- Closes the rear of a servo motor over its encoder and carries the encoder's socket.
- Datum: the rear shield's back face, z = 0, on the motor axis.
- Rear shield: register 85.4 mm in diameter, 4 mm high; four M4 threads on a 106 mm circle at 45°. They run through into the motor, so their screws carry sealing washers. A gasket 0.8 mm thick when squeezed lies between.
- Encoder: 48 mm diameter, reaching z = 31; its mount reaches 34.5 mm radius near the face. A 4 mm cable needs a spare turn round it.
- Socket on top: flange 38 mm square, four M3 on a 31 mm square, centre at z = 20.8, gasket seat 56 mm above the axis. Its back is 20 mm in diameter and, with its pins, reaches 11 mm below the flange.
- Room ends at z = 69.
- Coolant and chips outside, IP65.
- 4,000 a year.

A round room, a flat socket pad and four screw ears in one sealed shell suit die casting, in A380 with 3 mm walls. Only the rim and the pad are milled, because both carry gaskets; the socket hole and its M3 threads are cut in the same work.

The body tapers from 92 to 86 mm outside, and the room inside follows it. The drafted room fits over the 85.4 mm register with 0.1 to 0.3 mm of radial clearance, so it needs no turning. The end wall's inside is 11 mm behind the encoder, which leaves space for the cable.

Under the socket a pocket 25 mm wide opens into the room for the pins. It stays inside the four M3 threads, with about 1.5 mm of metal between.

The ears are 6 mm thick, joined to the body by short ribs. Five outer ribs run along each side. Paint covers the outside.

The model, in FreeCAD:

```python
"""Encoder cover. z runs back from the motor's front flange face, so the rear shield's back face, the datum, lies at z = 191; y is up."""

import math
import FreeCAD as App
import Part
from FreeCAD import Vector


def polar(r, degrees):
    return r * math.cos(math.radians(degrees)), r * math.sin(math.radians(degrees))


def ring_of(r, count, first=0):
    return [polar(r, first + 360 * k / count) for k in range(count)]


def square_of(pitch):
    return [(sx * pitch / 2, sy * pitch / 2) for sx, sy in ((1, 1), (-1, 1), (-1, -1), (1, -1))]


FRAME = 130
REAR_Z, REAR_T = 181, 10
BACK_Z = REAR_Z + REAR_T
LENGTH = 236
STOCK = 0.5
DRAFT_IN = 3
CLEAR = {3: 3.4, 4: 4.5, 5: 5.5}
PITCH = {3: 0.5, 4: 0.7, 5: 0.8, 6: 1, 12: 1}
COVER_D, COVER_END_D, COVER_WALL, COVER_PCD, EAR_D, EAR_T = 92, 86, 3, 106, 11, 6
COVER_PAD_Y, COVER_POCKET_W, COVER_RIBS, COVER_RIB_D = 56, 25, (-24, -12, 0, 12, 24), 97
GASKET_SQUEEZED = 0.8
COVER_Z = BACK_Z + GASKET_SQUEEZED
PEDESTAL_W = 40
SOCKET_PITCH = 31
SOCKET_THREAD = 7
SOCKET_HOLE_D = 22
ENCODER_SOCKET_Z = COVER_Z + PEDESTAL_W / 2
COVER_HOLES = ring_of(COVER_PCD / 2, 4, 45)
SOCKET_HOLES = square_of(SOCKET_PITCH)


def drafted(d, root, tip, draft):
    """A round cone with diameter d at z = root, which narrows toward z = tip."""
    small = d / 2 - abs(tip - root) * math.tan(math.radians(draft))
    return Part.makeCone(d / 2, small, tip - root, Vector(0, 0, root))


def at_each(places, solid):
    return [solid.translated(Vector(x, y, 0)) for x, y in places]


def edges_at(shape, z):
    """The edges centred at the height z."""
    return [e for e in shape.Edges if abs(e.CenterOfMass.z - z) < 0.001]


def blind_thread(m, depth, mouth):
    """A tapped hole running down along -y from its mouth, with the drill's run-on below it."""
    core, run = (m - PITCH[m]) / 2, depth + 3 * PITCH[m]
    down = Vector(0, -1, 0)
    thread = Part.makeCylinder(m / 2, depth, mouth, down)
    drill = Part.makeCylinder(core, run - depth, mouth + down * depth, down)
    point = Part.makeCone(core, 0, 0.6 * core, mouth + down * run, down)
    return thread.multiFuse([drill, point])


def rib(inner, outer, width, root, tip, angle, draft=DRAFT_IN):
    """A radial rib with drafted flanks, as wide as width at z = root."""
    thin = width / 2 - abs(tip - root) * math.tan(math.radians(draft))
    points = [Vector(inner, -width / 2, root), Vector(inner, width / 2, root), Vector(inner, thin, tip), Vector(inner, -thin, tip)]
    face = Part.Face(Part.makePolygon(points + points[:1]))
    return face.extrude(Vector(outer - inner, 0, 0)).rotated(Vector(0, 0, 0), Vector(0, 0, 1), angle)


def rounded_rectangle(x0, x1, y0, y1, r, z):
    """A wire at the height z, with corners of radius r."""
    corners = [(x1 - r, y1 - r, 0), (x0 + r, y1 - r, 90), (x0 + r, y0 + r, 180), (x1 - r, y0 + r, 270)]
    arcs = [Part.makeCircle(r, Vector(x, y, z), Vector(0, 0, 1), a, a + 90) for x, y, a in corners]
    edges = []
    for arc, following in zip(arcs, arcs[1:] + arcs[:1]):
        edges += [arc, Part.makeLine(arc.Vertexes[-1].Point, following.Vertexes[0].Point)]
    return Part.Wire(edges)


def tapered_block(width, top, low, high, draft):
    """A block from the axis up to y = top, which narrows from z = low to z = high."""
    less = (high - low) * math.tan(math.radians(draft))
    wires = [rounded_rectangle(off - width / 2, width / 2 - off, 0, top - off, 2, z) for z, off in ((low, 0), (high, less))]
    return Part.makeLoft(wires, True, True)


COVER_RIM, COVER_PAD_END = COVER_Z - STOCK, COVER_Z + PEDESTAL_W
COVER_CONE = math.degrees(math.atan((COVER_D - COVER_END_D) / 2 / (LENGTH - COVER_RIM)))


def cover_hollows():
    """The encoder's room, the pocket under the socket and the ears' holes."""
    pocket = tapered_block(COVER_POCKET_W, COVER_PAD_Y - COVER_WALL, COVER_RIM, COVER_PAD_END - COVER_WALL, 1.6)
    pocket = pocket.makeFillet(1.5, edges_at(pocket, COVER_PAD_END - COVER_WALL))
    room = drafted(COVER_D - 2 * COVER_WALL, COVER_RIM, LENGTH - COVER_WALL, COVER_CONE)
    room = room.makeFillet(1.5, edges_at(room, LENGTH - COVER_WALL))
    return [room, pocket, *at_each(COVER_HOLES, drafted(CLEAR[4] + 0.9, COVER_RIM, COVER_Z + EAR_T, 3.8))]


def encoder_cover_casting():
    rim, pad_end = COVER_RIM, COVER_PAD_END
    shell = drafted(COVER_D, rim, LENGTH, COVER_CONE)
    shell = shell.makeFillet(3, edges_at(shell, LENGTH))
    parts = [tapered_block(PEDESTAL_W + 1, COVER_PAD_Y + 0.9, rim, pad_end, 0.8)]
    parts += at_each(COVER_HOLES, drafted(EAR_D, rim, COVER_Z + EAR_T, DRAFT_IN))
    parts += [rib(COVER_D / 2 - 3, COVER_PCD / 2, EAR_D - 2, rim, COVER_Z + EAR_T, a) for a in (45, 135, 225, 315)]
    wires = []
    for z, thick, reach in ((rim, 3.6, COVER_RIB_D / 2), (LENGTH - 5, 2.2, COVER_RIB_D / 2 - 1.5)):
        wires.append(rounded_rectangle(reach - 10, reach, -thick / 2, thick / 2, 0.8, z))
    side_rib = Part.makeLoft(wires, True, True)
    for side in (0, 180):
        for angle in COVER_RIBS:
            parts.append(side_rib.rotated(Vector(0, 0, 0), Vector(0, 0, 1), side + angle))
    return shell.multiFuse(parts).removeSplitter().cut(cover_hollows())


cover = encoder_cover_casting()
cover = cover.cut(Part.makeCylinder(FRAME, 1, Vector(0, 0, COVER_Z - 1)))
cover = cover.cut(Part.makeBox(FRAME, 2, FRAME, Vector(-FRAME / 2, COVER_PAD_Y, ENCODER_SOCKET_Z - FRAME / 2)))
cover = cover.cut(Part.makeCylinder(SOCKET_HOLE_D / 2, 6, Vector(0, COVER_PAD_Y, ENCODER_SOCKET_Z), Vector(0, -1, 0)))
cover = cover.cut([blind_thread(3, SOCKET_THREAD, Vector(x, COVER_PAD_Y, ENCODER_SOCKET_Z + z)) for x, z in SOCKET_HOLES])

result = cover.removeSplitter()
Part.show(result)
```
